The front of a wide jewelry drawer closes an opening 210 mm wide and 54 mm high and passes the handles' pull into the drawer. A chest has two, so 20,000 are made a year. Depths are from the front's outer face, other positions from its centre.

Two drawer sides, 5 mm thick and 53 mm high, have their outer faces 209 mm apart and start at depth 3. A 3 mm floor panel, with its upper face 19.4 mm below centre, starts at depth 5.8. Two handles sit at mid-height, 54 mm either side of centre. Each has two posts 30 mm apart, with shanks 7.5 mm long and 2.4 mm thick, knurled up to 2.7 mm, which are pressed in from outside. A hard jerk puts 15 N on each post. A lining is glued flat behind. The face is on show and is pushed by hand to shut the drawer.

Cherry, 8 mm thick, takes the full 7.5 mm of the shanks and still keeps their points 0.5 mm short of the lining. The 2.3 mm holes are drilled right through; the knurl bites into their walls, and the lining covers them.

At 209 x 53 mm the front has 0.5 mm of play at each side and 1 mm in height. Rebates 5 mm wide and 5 mm deep take the sides and leave 3 mm of wood over their ends, so no joint shows from the front. The floor's groove is 3.2 mm wide and 2.5 mm deep, with 4 mm of wood below it. It can run the full width, because the sides close its ends.

The board is sawn, grooved and rebated, then turned over to be drilled and to have its four face edges rounded to 1 mm. Lacquer finishes it.

The part in OpenSCAD (millimetres):

```openscad
/* Wide front. */

$fn = 96;

CASE_W = 226;
BOARD_T = 8;
SHELF_T = 6;  // also the thickness of the divider between the two small drawers in the chest's top row
ROW_H = 54;
FIT = 0.2;  // glue room in a dado or groove
INNER_W = CASE_W - 2 * BOARD_T;
PLAY = 0.5;
FRONT_R = 1;
FRONT_T = 8;
WALL_T = 5;
FLOOR_T = 3;
FRONT_REBATE = 5;
GROOVE = 2.5;
GROOVE_LIP = 4;
DRAWER_H = ROW_H - 2 * PLAY;
WIDE_W = INNER_W - 2 * PLAY;
GROOVE_W = FLOOR_T + FIT;
GROOVE_Y = -DRAWER_H / 2 + GROOVE_LIP + GROOVE_W / 2;
PULL_X = (INNER_W + SHELF_T) / 4;  // in line with the handles of the two small drawers
POST_PITCH = 30;
SHANK_HOLE = 2.3;

function post_places(pulls) = [for (x = pulls, side = [-1, 1]) x + side * POST_PITCH / 2];

width = WIDE_W;
thick = FRONT_T;
rebate = FRONT_REBATE;
pulls = [-PULL_X, PULL_X];

eps = 0.01;

// section of the board, its two lower corners rounded
module section(w) {
    hull() {
        translate([-w / 2, FRONT_R])
            square([w, thick - FRONT_R]);
        for (side = [-1, 1])
            translate([side * (w / 2 - FRONT_R), FRONT_R])
                circle(r = FRONT_R);
    }
}

// the rounded edges meet in a mitre at the corners
module board() {
    intersection() {
        rotate([90, 0, 0])
            linear_extrude(height = DRAWER_H + 2 * eps, center = true)
                section(width);
        rotate([90, 0, 90])
            linear_extrude(height = width + 2 * eps, center = true)
                section(DRAWER_H);
    }
}

difference() {
    board();

    // shank holes
    for (x = post_places(pulls))
        translate([x, 0, -eps])
            cylinder(d = SHANK_HOLE, h = thick + 2 * eps);

    // groove for the floor
    translate([-width / 2 - eps, GROOVE_Y - GROOVE_W / 2, thick - GROOVE])
        cube([width + 2 * eps, GROOVE_W, GROOVE + eps]);

    // rebates for the side walls
    for (side = [-1, 1])
        translate([side * width / 2 - WALL_T, -DRAWER_H / 2 - eps, thick - rebate])
            cube([2 * WALL_T, DRAWER_H + 2 * eps, rebate + eps]);
}
```
